Fingers and feed dust must be kept out of a small chain drive on the end of a conveyor. Design the guard around its outer face and sides.

Heights are from the lower shaft's axis; "out" is from the conveyor's end plate. The upper shaft is 119 above the lower one. The chain runs 56 out, its pins reach 63 out, and it swings 27 round each shaft's axis. The end plate is 130 wide up to height 49, and 124 above that.

A stainless cover over the upper shaft joins this part and lifts off with it. In place on the machine there is only 25 free above the cover's inner end, so the two are first drawn 300 straight out. The cover's side edges run in a straight line from 0 out, height 50.5, to 56 out, height 181, then level to 68 out and straight up to its top, at height 195. Underneath, a fixed floor 130 wide lies at height -43.5.

No load but a knock or a knee. 60 a year, washed down with the barn.

The fixed floor already closes the underside, and a guard that is drawn straight out cannot have hooks behind the end plate, so this is an open channel: one face and two flanks, folded from 2 mm laser-cut stainless 304.

The face stands 71 mm out. Its inside is then at 69 mm, 6 mm clear of the chain's pins. It is 130 mm wide, as the end plate's lower part is, and runs from height -43 up to 195, level with the cover's top. Above the flanks, which end at height 180.5, the folds leave it only 122 mm wide. That opens a slot about 2 mm wide at each top corner, beside the cover's sides, which the weld to the cover must fill.

The flanks stop 0.5 mm short of the end plate and 0.5 mm above the floor, so the guard goes into place without rubbing and no finger gets through. Above height 50 their edges slant outward along the cover's own edge, less than a millimetre away. That seam is welded, which makes guard and cover one piece to take off.

The model, in FreeCAD:

```python
"""Chain guard. z is up; the lower shaft's axis lies at y = 930, z = -435. Out is toward -x, from the end plate's face at x = -761."""

import FreeCAD as App
import Part
from FreeCAD import Vector

SHEET = 2
MODULE_Y = 930
CROSS_TOP = -385
CROSS_HALF = 65
END_FACE, END_FOOT, GUARD_END, GUARD_TOP = -761, -478, -832, -240


def rounded_block(x, half, bottom, top, radius):
    """A block from x to beyond the end face, symmetric about y = MODULE_Y, with its two upright edges at x rounded."""
    block = Part.makeBox(END_FACE + SHEET - x, 2 * half, top - bottom, Vector(x, MODULE_Y - half, bottom))
    edges = [e for e in block.Edges if abs(e.CenterOfMass.x - x) < 1e-3 and abs(e.Length - (top - bottom)) < 1e-3]
    return block.makeFillet(radius, edges)


# The folded channel, with an inner bend radius of one sheet thickness
outer = rounded_block(GUARD_END, CROSS_HALF, END_FOOT, GUARD_TOP, 2 * SHEET)
inner = rounded_block(GUARD_END + SHEET, CROSS_HALF - SHEET, END_FOOT - 1, GUARD_TOP + 1, SHEET)
channel = outer.cut(inner)

# The flanks' outline, across the whole width
flank = [(GUARD_END, GUARD_TOP - 14.5), (GUARD_END, END_FOOT), (END_FACE - 0.5, END_FOOT), (END_FACE - 0.5, CROSS_TOP), (GUARD_END + 14.5, GUARD_TOP - 14.5)]
points = [Vector(x, MODULE_Y - CROSS_HALF, z) for x, z in flank]
outline = Part.Face(Part.makePolygon(points + points[:1]))
channel = channel.common(outline.extrude(Vector(0, 2 * CROSS_HALF, 0)))

# The face rises above the flanks, between the bends
face_half = CROSS_HALF - 2 * SHEET
face = Part.makeBox(SHEET, 2 * face_half, GUARD_TOP - END_FOOT, Vector(GUARD_END, MODULE_Y - face_half, END_FOOT))
guard = channel.fuse(face).removeSplitter()

result = guard
Part.show(result)
```
